We need the back half of a toy robot's head, which also houses the loudspeaker. Measure from the neck's axis at the top of its collar, y back and z up; the front half meets it at y = 0.

The speaker is 28 mm across, its rim facing back at y = 29, centred at z = 27.8. Sound must get out. The front half offers two ledges at x = ±13.4 to 18.6, top at z = 5.75 at the seam, rising to 5.87 at the front edge at y = -11.3, open in front. It has sockets 3.1 mm across and 3.2 deep at x = ±27, z = 16.3, and a boss 5.4 mm across at z = 64.5 that stands 1 mm past the seam, for a 2.6 mm tapping screw.

The neck is 22 mm across under a 26 mm flange at z = 3.4 to 5.1. The flange has a gap at the back, whose flanks stop a 4 mm wide key at 30° each way. The head is turned by hand, and must stay where it is left: a greased O-ring, 20 × 1.5 mm, sits for this in a groove of the neck, 20 mm across, at z = 2.1. Yearly need: 100,000.

One screw at the crown can't hold the chin shut, so this half carries two hooks below. ABS suits them and the shell alike. Each hook is 4 mm wide, 1.6 mm thick and 11.5 mm long to its barb. Passing the ledge bends it 0.77 mm, a strain of 1.5 × 1.6 × 0.77 / 11.5² = 1.4%, fit for a few openings. Moulding them takes a slide from below.

Two 3 mm pegs line up the seam, and a tube takes the front boss and the screw, with its head sunk from behind.

The speaker's rim rests on a ring and is centred by a 28.2 mm collar 2 mm deep, where it is glued. Three slots, 7.5 mm apart, let the sound out straight behind it.

A 4 mm key reaches into the gap of the neck's flange and stops the head at 30° each way, which protects the wires in the neck. The bore round the neck is 22.55 mm across and squeezes the O-ring by (23 - 22.55) / 2 / 1.5 = 15%, so that the head stays where it is turned.

The model, in build123d:

```python
"""Head rear. The top of the neck's collar lies at z = 330.2 here; x and y are the brief's."""

import cmath
import math
from functools import cache
from build123d import *

WALL = 1.6
DRAFT = 1.5  # shells and openings
PIN_DRAFT = 0.6  # bosses, wells and ribs
ROUND = 99  # a blend that takes all the room between two corners
SCREW_D, PILOT_D, CLEAR_D, WELL_D = 2.6, 2.1, 2.9, 5.2
BOSS_D, TUBE_D, SPIGOT = 5.4, 7.6, 1  # each boss enters its tube, which locates the halves


def spans(corners, blends):
    """A run of corners as straights and rounded turns, each a list of places along the run."""
    lengths, blends = [(b - a).length for a, b in zip(corners, corners[1:])], [0, *blends, 0]
    out = []
    for k, length in enumerate(lengths):
        a, b = blends[k] / length, blends[k + 1] / length
        if a + b > 0.85:
            a = a if a < min(b, 0.5) else 1 - b if b < 0.5 else 0.5
            b = 1 - a
        if a:
            out[-1].append(k + a)
        if a + b < 0.999:
            out.append([k + a, k + 1 - b])
        if b:
            out.append([k + 1 - b, k + 1])
    return out


def sunk(net, inset, parting, ends):
    """The net moved inward by inset; its edges stay on the parting plane, its first and last rows flat."""
    def normals(i, j):
        along = [net[k + 1][j] - net[k][j] for k in (i - 1, i) if 0 <= k < len(net) - 1]
        across = [net[i][k + 1] - net[i][k] for k in (j - 1, j) if 0 <= k < len(net[0]) - 1]
        return [a.cross(b).normalized() for a in along for b in across]

    inward = -math.copysign(1, sum(n.dot(parting.z_dir) for j in range(len(net[0])) for n in normals(len(net) // 2, j)))
    out = [[None] * len(row) for row in net]
    for i, row in enumerate(net):
        for j, point in enumerate(row):
            faces = [n * inward for n in normals(i, j)]
            mean = sum(faces, Vector()).normalized()
            rules = [(n, inset, 1) for n in faces] + [(Vector(e), inset * mean.dot(Vector(e)), 0.1) for e in ((1, 0, 0), (0, 1, 0), (0, 0, 1))]
            on_seam, on_end = j in (0, len(row) - 1), i in (0, len(net) - 1)
            rules += [(parting.z_dir, 0, 100)] * on_seam + [(ends[i > 0], inset, 100)] * on_end
            a, b, c = (sum((n * (tuple(n)[k] * weight) for n, _, weight in rules), Vector()) for k in range(3))
            goal = sum((n * (far * weight) for n, far, weight in rules), Vector())
            move = Vector(goal.dot(b.cross(c)), goal.dot(c.cross(a)), goal.dot(a.cross(b))) / a.dot(b.cross(c))
            move -= parting.z_dir * (move.dot(parting.z_dir) * on_seam)
            square = ends[i > 0] - parting.z_dir * ends[i > 0].dot(parting.z_dir)
            out[i][j] = point + move + square * (on_end * (inset - move.dot(ends[i > 0])) / square.dot(ends[i > 0]))
    return out


def sculpt(rows, along, across, parting, inset=0):
    """Half a body, lofted over rows of corners that run from the parting plane round to it again.
    along and across say how far the blends reach at the inner rows and corners; the flat ends lean in by the draft."""
    net, ends, pull = [[Vector(p) for p in row] for row in rows], [], Vector(*map(round, parting.z_dir))
    for i, k in ((0, 1), (-1, -2)):
        square = pull.cross(net[i][-1] - net[i][0]).normalized()
        square *= math.copysign(1, square.dot(net[k][0] + net[k][-1] - net[i][0] - net[i][-1]))
        ends.append((square - pull * slope(DRAFT)).normalized())
        square -= parting.z_dir * square.dot(parting.z_dir)
        net[i] = [p - square * ((p - net[i][0]).dot(ends[-1]) / square.dot(ends[-1])) for p in net[i]]
    down = spans([row[0] for row in net], along)
    round_about = spans(net[len(net) // 2], across)
    if inset:
        net = sunk(net, inset, parting, ends)

    def at(s, t):
        i, j = min(int(s), len(net) - 2), min(int(t), len(net[0]) - 2)
        low, high = (row[j] + (row[j + 1] - row[j]) * (t - j) for row in net[i:i + 2])
        return low + (high - low) * (s - i)

    def curve(points):
        return Edge.make_bezier(*points) if len(points) > 2 else Edge.make_line(*points)

    last, right = len(net) - 1, len(net[0]) - 1
    faces = [Face.make_bezier_surface([[at(s, t) for t in b] for s in a]) for a in down for b in round_about]
    chords = [[at(s, 0), at(s, right)] for s in (0, last)]
    faces += [Face(Wire([curve(chord), *(curve([at(s, t) for t in b]) for b in round_about)])) for s, chord in zip((0, last), chords)]
    faces.append(Face(Wire([*map(curve, chords), *(curve([at(s, t) for s in a]) for a in down for t in (0, right))])))
    return Solid(Shell(faces))


def slope(angle):
    return math.tan(math.radians(angle))


def facing(axis, side, at=0):
    """The plane square to x or y at that place, looking to one side. Its own x is the other of the two, its y is up or down."""
    return Plane((at, 0, 0), (0, 1, 0), (side, 0, 0)) if axis == "x" else Plane((0, at, 0), (1, 0, 0), (0, side, 0))


def spot(axis, at, point):
    """The point (y, z) at x = at, or (x, z) at y = at."""
    return Vector(at, *point) if axis == "x" else Vector(point[0], at, point[1]) if axis == "y" else Vector(*point, at)


def turned(axis, point, *profile):
    """A body of revolution about a line along x, y or z through point. The profile lists (diameter, place) from end to end; a last diameter of 0 ends it in a dome."""
    def at(d, place):
        return spot(axis, place, point) + spot(axis, 0, (0.6, 0.8)) * (d / 2)

    corners = [at(0, profile[0][1]), *(at(*p) for p in profile if p[0]), at(0, profile[-1][1])]
    edges = [Edge.make_line(a, b) for a, b in zip(corners, corners[1:] + corners[:1])]
    if not profile[-1][0]:
        edges[-2] = Edge.make_tangent_arc(corners[-1], spot(axis, 0, (0.6, 0.8)), corners[-2])
    return Solid.revolve(Face(Wire(edges)), 360, Axis(spot(axis, 0, point), spot(axis, 1, (0, 0))))


def post(axis, point, d, tip, root, draft=PIN_DRAFT):
    """A boss or core pin: d across at its tip, growing towards its root."""
    return turned(axis, point, (d, tip), (d + 2 * abs(root - tip) * slope(draft), root))


def prism(axis, corners, tip, root, draft=DRAFT, radius=0, grow=0):
    """A drafted extrusion along x, y or z: the corners, moved out by grow, at its tip; it widens towards its root.
    A corner's third number is its own radius."""
    points = [complex(*c[:2]) for c in corners]
    turn = math.copysign(1, sum((a.conjugate() * b).imag for a, b in zip(points, points[1:] + points[:1])))

    def outline(at, out):
        ends, edges = [], []
        place = lambda p: spot(axis, at, (p.real, p.imag))
        for k, point in enumerate(points):
            u, v = (w / abs(w) for w in (point - points[k - 1], points[(k + 1) % len(points)] - point))
            half, normal = cmath.phase(v / u) / 2, -1j * turn * (u + v) / abs(u + v)
            corner, r = point + normal * out / math.cos(half), (corners[k][2:] or [radius])[0]
            if r:
                r = max(r + out * math.copysign(1, half * turn), 0.2)
                reach, crown = r * abs(math.tan(half)), corner + (v - u) / abs(v - u) * r * (1 / math.cos(half) - 1)
                edges.append(Edge.make_three_point_arc(place(corner - u * reach), place(crown), place(corner + v * reach)))
            ends.append((place(corner - u * reach), place(corner + v * reach)) if r else (place(corner),) * 2)
            edges.append(None)
        lines = iter(Edge.make_line(a[1], b[0]) for a, b in zip(ends, ends[1:] + ends[:1]))
        return Wire([edge or next(lines) for edge in edges])

    if not draft:
        return Solid.extrude(Face(outline(tip, grow)), spot(axis, root - tip, (0, 0)))
    return Solid.make_loft([outline(tip, grow), outline(root, grow + abs(root - tip) * slope(draft))], ruled=True)


def oblong(u0, u1, v0, v1):
    return [(u0, v0), (u1, v0), (u1, v1), (u0, v1)]


def both_ways(corners):
    """Half an outline and its mirror image about the first coordinate."""
    return [*corners, *((-c[0], *c[1:]) for c in reversed(corners) if c[0])]


def beyond(parting):
    """All that lies behind a parting plane."""
    return Solid.make_box(1200, 1200, 300, parting.offset(-300).shift_origin(parting.offset(-300).from_local_coords((-600, -600, 0))))


def sign(value):
    return math.copysign(1, value)


def ring(axis, point, d, bore, tip, root, draft=1):
    """A hollow boss, drafted inside and outside."""
    return post(axis, point, d, tip, root, draft) - turned(axis, point, (bore, tip), (bore - 2 * abs(root - tip) * slope(draft), root))


def pilot_boss(axis, point, tip, root):
    """A boss for a tapping screw, cored down to its root."""
    return post(axis, point, BOSS_D, tip, root) - turned(axis, point, (SCREW_D + 0.1, tip), (PILOT_D, tip + sign(root - tip) * 0.4), (PILOT_D - 2 * abs(root - tip) * slope(PIN_DRAFT), root))


def screw_bosses(axis, screws, side, head):
    """For screws (point, place where the halves meet) put in from the side head: that half's tubes, or the other half's bosses."""
    if side == head:
        return [post(axis, point, TUBE_D, meet, meet + side * 60) for point, meet in screws]
    return [pilot_boss(axis, point, meet + head * SPIGOT, meet + side * 60) for point, meet in screws]


def screw_wells(axis, screws, head):
    """Through each tube: the socket for the boss, the screw's hole and the well for its head."""
    steps = [(BOSS_D + 0.35, 0), (BOSS_D + 0.15, SPIGOT), (CLEAR_D, SPIGOT), (CLEAR_D, SPIGOT + WALL), (WELL_D, SPIGOT + WALL), (WELL_D + 120 * slope(PIN_DRAFT), SPIGOT + WALL + 60)]
    return [turned(axis, point, *((d, meet + head * at) for d, at in steps)) for point, meet in screws]


def core_side(parting, body, openings=()):
    """All on the hollow side of a half shell's mid-wall, with the openings in its rim. Bosses and ribs end here."""
    return beyond(parting).fuse(body, *openings)


def within(room, features):
    return Compound([solid for feature in features for solid in (feature & room).solids()])


SPEAKER_D = 28
HEAD_Z, EAR_Z = 365, 364
HEAD_PROFILE = {-1: [(0, 400), (13, 399.5), (27.5, 391), (36, 372), (37, 348), (29.5, 333), (14, 331), (0, 330.5)],
                1: [(0, 400), (14, 399.5), (27.5, 391.5), (36, 374), (35.5, 350), (27.5, 336), (14, 331), (0, 330.5)]}  # (depth, z)
HEAD_TAPER = [(9, 1, {-1: 1, 1: 1}), (22, 0.89, {-1: 0.93, 1: 0.85}), (31, 0.65, {-1: 0.66, 1: 0.58}), (34.7, 0.3, {-1: 0.3, 1: 0.3})]  # x, share of the height, shares of the depth
EAR_D, EAR_X = 30, 41


@cache
def skull(side, inset=0):
    taper = [(-x, a, b) for x, a, b in reversed(HEAD_TAPER)] + HEAD_TAPER
    rows = [[(x, side * y * deep[side], HEAD_Z + (z - HEAD_Z) * high) for y, z in HEAD_PROFILE[side]] for x, high, deep in taper]
    return sculpt(rows, [ROUND] * 6, [ROUND] * 6, facing("y", side), inset)


@cache
def head_body(side, inset=0):
    with BuildPart() as body:
        add(skull(side, inset))
        for s in (1, -1):
            ear = [(EAR_D + 1.5 - 2 * inset, s * 26), (EAR_D - 2 * inset, s * (36.5 - 0.6 * inset)), (EAR_D - 2 - 1.3 * inset, s * (37.8 - inset)), (0, s * (EAR_X - inset))]
            add(turned("x", (0, EAR_Z), *ear) - beyond(facing("y", side)))
    return body.part


NECK_FLANGE_D = 26
NECK_FLANGE_Z = 333.6
NECK_BORE = 22.55
DIMPLE_D = 2.4
HEAD_DIMPLE = (0, 378)
PEG_D = 3
NECK_KEY = 2
HEAD_SCREW, HEAD_PEGS = [((0, 394.7), 0)], [(-27, 346.5), (27, 346.5)]
VISOR = [(0, 336, 0), (21.5, 337, 8), (24.2, 366, 150), (23, 388, 10), (0, 392.5, 60)]  # half its outline: (x, z, radius)
CHIN_HALF = 20.5  # two lines run on from the visor's sides under the chin
VISOR_BACK = -18
SOUND_SLOTS = [(365.5, 7), (358, 11), (350.5, 7)]  # (z, half length)
SPEAKER_Y, SPEAKER_Z = 29, 358
HEAD_BAND = [(0, 374), (14, 373), (28, 369), (33, 355), (40, 346), (40, 382), (20, 383), (12, 381.5), (0, 381.5)]
HOOK_X, HOOK_Z, HOOK_Y, HOOK_T, HOOK_BARB = (14, 18), 336.3, -11.5, 1.6, 1  # two hooks close the head below, and are freed through windows under the chin


def visor_outline(tip, root, grow):
    return prism("y", both_ways(VISOR[1:]), tip, root, 1, grow=grow)


def head_openings():
    return [turned("z", (0, 0), (NECK_BORE, 326), (NECK_BORE, NECK_FLANGE_Z + 2))]


def hook_windows():
    return [prism("z", oblong(s * (HOOK_X[0] - 0.3), s * (HOOK_X[1] + 0.3), HOOK_Y + 0.2, HOOK_Y - 3), HOOK_Z + 1, 305, 1) for s in (1, -1)]


def head_hook(s):
    x0, x1 = (s * x for x in HOOK_X)
    barb = [(HOOK_Y, HOOK_Z + 0.5), (HOOK_Y, HOOK_Z - HOOK_BARB), (HOOK_Y - 0.6, HOOK_Z - HOOK_BARB), (HOOK_Y - 2.5, HOOK_Z + 0.5)]
    return [prism("y", oblong(x0, x1, 329, HOOK_Z + HOOK_T), 0, 30, PIN_DRAFT), prism("y", oblong(x0, x1, HOOK_Z, HOOK_Z + HOOK_T), HOOK_Y - 2.5, 0.5, PIN_DRAFT, grow=-0.1),
            prism("x", barb, x0 + s * 0.15, x1 - s * 0.15, 0)]


def head_holes(side):
    if side < 0:
        chin_lines = [prism("y", oblong(s * CHIN_HALF, s * (CHIN_HALF + 0.4), 325, 343), -8, -40, PIN_DRAFT) - skull(-1, 0.3) for s in (1, -1)]
        return [visor_outline(-40, VISOR_BACK + 1.5, -0.1), *hook_windows(), *chin_lines]
    return [*screw_wells("y", HEAD_SCREW, side), post("y", HEAD_DIMPLE, DIMPLE_D, 30, 40, 5) - skull(1, -0.5), *(prism("y", oblong(-half, half, z - 0.9, z + 0.9), 31, 42, 2, 0.85) for z, half in SOUND_SLOTS)]


@cache
def head_core(side):
    return core_side(facing("y", side), head_body(side, WALL / 2), head_openings())


def head_shell(side, outside, features):
    floor = prism("y", oblong(-NECK_FLANGE_D / 2, NECK_FLANGE_D / 2, 331, NECK_FLANGE_Z - 0.2), 0, side * 30, PIN_DRAFT)
    rims = [turned("x", (0, EAR_Z), (EAR_D + 10, s * 25), (EAR_D + 6.5, s * 33), (EAR_D + 4.5, s * 34.8), (EAR_D - 4, s * 35.8)) - beyond(facing("y", side)) for s in (1, -1)]
    with BuildPart() as shell:
        add(head_body(side))
        add([*rims, *outside])
        add(head_body(side, WALL), mode=Mode.SUBTRACT)
        add(within(head_core(side), [floor, *screw_bosses("y", HEAD_SCREW, side, 1), *features]))
        add([*head_openings(), *head_holes(side)], mode=Mode.SUBTRACT)
    return shell.part


speaker_seat = ring("y", (0, SPEAKER_Z), SPEAKER_D + 2.4, SPEAKER_D - 3, SPEAKER_Y, 40) + ring("y", (0, SPEAKER_Z), SPEAKER_D + 2.3, SPEAKER_D + 0.2, SPEAKER_Y - 2, SPEAKER_Y)
pegs = [turned("y", peg, (PEG_D - 0.6, -3), (PEG_D, -2.7), (PEG_D, 0), (3.7, 0), (4.8, 40)) for peg in HEAD_PEGS]
key = prism("y", oblong(-NECK_KEY, NECK_KEY, 329, NECK_FLANGE_Z + 1.9), NECK_BORE / 2 + 0.1, 30, PIN_DRAFT)

result = head_shell(1, [skull(1, -1) & prism("y", both_ways(HEAD_BAND), 45, 1, 1, grow=-0.6)], [speaker_seat, *pegs, key, *head_hook(1), *head_hook(-1)])
```
